Design the soft layer between a robot hand's body and the disc above it, so that the hand yields when it hits something. The body's top is a flat face 61 mm across with a 41 mm opening; the disc is also 61 mm across, and leads pass through its 11 mm central hole. Measured from that common centre, four 4.5 mm steel sleeves stand on a 44 mm circle at 45°, 135° and so on, each on a 9 mm boss of the body that reaches into the opening, flush with the face. Each sleeve is 7 mm long, and an M3 screw with a washer through it clamps the stack down to that height: your layer, 2.5 mm of disc, and an 8 mm buffer with a 4.5 mm bore that is 2 mm thick when free and should end up squeezed by about a quarter. Bending reaches 4.4 N m in a dry warehouse. Yearly need: five.

Natural rubber gives the spring, and a flat ring can be cut by laser from sheet, so five a year need no mould.

The thickness follows from the sleeves. With 3 mm, the free stack is 3 + 2.5 + 2 = 7.5 mm against 7, so 0.5 mm must be squeezed out. The four buffers have only about 137 mm² between them, while this ring bears on over 1000 mm², so most of the squeeze goes into the buffers, as wanted.

The outside is 56 mm, which leaves 2.5 mm inside the neighbours' edge for the rubber to bulge. The 30 mm bore keeps well clear of the leads. Four 5.2 mm holes leave 0.35 mm round each sleeve, so that the rubber can move without rubbing hard on steel.

CAD program (CadQuery, mm):

```python
"""Base cushion."""

import cadquery as cq

CUSHION_D = 56
CUSHION_T = 3
FLOAT_PCD = 44
FLOAT_HOLE_D = 5.2
CUSHION_BORE_D = 30

result = (
    cq.Workplane("XY")
    .circle(CUSHION_D / 2)
    .circle(CUSHION_BORE_D / 2)
    .polarArray(FLOAT_PCD / 2, 45, 360, 4)
    .circle(FLOAT_HOLE_D / 2)
    .extrude(CUSHION_T)
)
```
